- Two of these sit between a pouch cell and an upright circuit board in a small drone. They bond the two together, press the cell back on its ribs and press the board into its guides.
- Gap between the flat faces: 2.2 mm when new. The cell may swell with age and close it to 1.6 mm.
- Cell face: 17 mm wide. From the cell's lower end, the part between 8.2 and 25.0 mm is free of ribs and flat; both pieces share it.
- The cell must never be pressed by a hard edge.
- Shocks from 1.5 m falls; the cell weighs 5.3 g.
- 400,000 a year, placed by hand.

The piece has to push at 2.2 mm and still give way at 1.6 mm, so it is soft foam 3 mm thick with adhesive on both faces. New, it is squeezed by 0.8 mm, or 27 %. With a fully swollen cell it is squeezed by 1.4 mm, or 47 %, and it still isn't solid.

Each piece is 8 x 4 mm. Two take 8 mm of the 16.8 mm of free height, which lets them stand apart and hold the cell at two levels, so that it can't rock. The width stays well inside the cell's 17 mm.

It is die cut from sheet. The corners are rounded to 0.5 mm.

The part in CadQuery (millimetres):

```python
"""Foam tape."""

import cadquery as cq

TAPE_W = 8
TAPE_H = 4
TAPE_T = 3
TAPE_ROUND = 0.5
width = TAPE_W
thickness = TAPE_T

blank = (
    cq.Workplane("XY")
    .rect(width, TAPE_H)
    .extrude(thickness)
    .edges("|Z")
    .fillet(TAPE_ROUND)
)

result = blank
```
